- Stops a toy arm's turret from tipping or lifting off its deck. It turns with the turret, under the deck.
- Datum: the turning axis.
- Deck: 3 mm thick, with a 54 mm hole. A PTFE washer, 52 x 65 mm, lies between the deck and this piece.
- Shaft: two crossed 3 mm boards, each 16 mm wide, on the axis.
- Turret side plates: each sends a tab 18 mm long and 3 mm thick down through this piece, parallel to each other, centred 20.6 mm to each side of the axis. The pull that holds the stack together comes from these tabs, through a wedge in each that bears on this piece's underside, 4 mm behind the axis.
- Fixed guides stand 34.5 mm from the axis.
- Load: up to 20 N down on one side of the rim, midway between the tabs, from the loaded arm at full reach.
- Turns 60 degrees each way. 30,000 a year.

The rim must catch the deck all round and still turn inside the guides. At 66 mm across, the disc overlaps the 54 mm hole by 6 mm a side, carries the whole 65 mm washer and clears the guides by 1.5 mm.

It is laser-cut from 3 mm MDF. To check the bending, I take the 20 N at the washer's mean radius, 29.25 mm, straight behind the axis, since the arm always tips in the plane midway between the tabs. The wedges in the tabs hold the disc up 4 mm behind the axis, so the lever is 25.25 mm and the moment 505 N mm. Across the disc there, about 57 mm of board is left beside the slots, with a section modulus of 85 mm³, so the stress is about 6 MPa. On the axis the cross leaves only 44 mm, with a section modulus of 66 mm³, and even the whole moment there would give no more than 7.6 MPa. MDF stands several times that.

Two slots of 17.9 x 2.9 mm take the side plates' tabs, and a cross of 15.9 x 2.9 mm takes the shaft. All are 0.1 mm under their boards, so the disc turns with the turret without slack. The underside stays flat and unbroken beside the tabs, where the stack is drawn up.

CAD program (FreeCAD, mm):

```python
"""Keeper."""

import FreeCAD as App
import Part
from FreeCAD import Vector

T = 3  # printed MDF
GRIP = 0.1  # a slot is this much shorter and narrower than its tab; working forces go through shoulders, hooks and wedges
PLAY = 0.3  # between boards that move
KEEPER_D = 66
SPINDLE_STEPS = (9, 22, 16)
CHEEK_TAB = 18
ARM_Y = 9.5
BOOM_Y = ARM_Y + T + PLAY
BOOM_OUT = BOOM_Y + 2 * T
CHEEK_Y = BOOM_OUT + PLAY


def slots(places, length, turn=0, width=T):
    cutters = []
    for x, y in places:
        l, w = length - GRIP, width - GRIP
        cutter = Part.makeBox(l, w, T + 2, Vector(x - l / 2, y - w / 2, -1))
        cutter.rotate(Vector(x, y, 0), Vector(0, 0, 1), turn)
        cutters.append(cutter)
    return cutters


def spindle_slot(width):
    cutters = []
    for turn in (0, 90):
        cutters += slots([(0, 0)], width, turn)
    return cutters


def cheek_slots():
    return slots([(0, side * (CHEEK_Y + T / 2)) for side in (-1, 1)], CHEEK_TAB)


diameter = KEEPER_D
thickness = T

disc = Part.makeCylinder(diameter / 2, thickness)
for cutter in spindle_slot(SPINDLE_STEPS[2]) + cheek_slots():
    disc = disc.cut(cutter)

result = disc.removeSplitter()
Part.show(result)
```
